- This part carries the underside of an acetal modular belt along a straight length of conveyor. The belt slides over it in one direction at up to 30 m/min.
- It lies in an aluminium rail's channel, 490 mm long, 16.5 wide and 3 deep. The belt's underside runs 6 mm above the channel's floor.
- The floor has a tapped M4 hole on its centre line, 20 mm from each end.
- Belt and goods weigh 430 N per metre. Assume that all of it can rest on this one line, with a friction of 0.25.
- Beyond the channel's downstream end, 10 mm is free. The gap at the upstream end may be needed by another strip.
- The hall is dry and dusty, 5 to 35 °C, and oil is not allowed. Fitting is done at about 20 °C.
- The customer's fitters must be able to change it from above with the belt open.
- 1,200 are needed a year.

The belt runs dry in dust, so the strip is UHMW polyethylene, which slides without oil. It is sawn from 16 x 6 flat bar to the channel's 490 mm.

It stands 3 mm above the channel's rims, and that is the height it can lose before the belt meets aluminium. Even with the whole load on this line the pressure is only 211 N / (490 x 16) = 0.03 MPa.

Polyethylene grows about 0.2 mm per metre and degree. From 20 to 35 °C the 470 mm beyond the screw grows 1.4 mm, so the strip has one countersunk hole, 20 mm from the upstream end, and is free from there on. The belt's drag, 211 x 0.25 = 53 N, then pulls the strip straight instead of pushing it into a buckle.

The countersink sets a nylon M4 head 0.2 mm below the surface; as the strip wears, the head wears with it and cannot score the belt. Both top ends have a 2 mm chamfer, so the belt's links ride up after a gap.

CAD program (build123d, mm):

```python
"""Straight slide strip. The origin is its middle, on the channel's floor; the belt runs toward +x, so the upstream end is at -x."""

import math
from build123d import *

JOINT_AT = 100
CLEAR = {4: 4.5, 5: 5.5, 6: 6.6, 8: 9}
KEEPER_SUNK = 0.2
SINK = {d: 2.24 * d + 2 * KEEPER_SUNK for d in (4, 8)}  # countersinks for ISO 10642
SLIDE_W = 16
SLIDE_T = 6
SLIDE_LEAD = 2
SLIDE_KEEPER = 20
RAIL_END = 595
RAIL_GAP = 10  # between two strips' ends; a strip grows 0.2 a metre and degree, so this one takes up 1.9 of it in 20 degrees
RAIL_START = JOINT_AT + RAIL_GAP / 2
RAIL_L = RAIL_END - RAIL_START
LOW = (Align.CENTER, Align.CENTER, Align.MIN)


def straight_rail_keepers():
    """The tapped holes in the channel's floor, one at each end; the upstream one is used."""
    return [Pos(end * (RAIL_L / 2 - SLIDE_KEEPER), 0, 0) for end in (-1, 1)]


def slide_strip(bar, keeper):
    """With a lead-in at each end, and a countersink at the upstream one."""
    with BuildPart() as strip:
        add(bar)
        chamfer([e for e in strip.edges().group_by(Axis.Z)[-1] if math.isclose(e.length, SLIDE_W)], SLIDE_LEAD)
        with Locations(keeper * Pos(0, 0, SLIDE_T)):
            CounterSinkHole(CLEAR[4] / 2, SINK[4] / 2, counter_sink_angle=90)
    return strip.part


with BuildPart() as bar:
    Box(RAIL_L, SLIDE_W, SLIDE_T, align=LOW)

result = slide_strip(bar.part, straight_rail_keepers()[0])
```
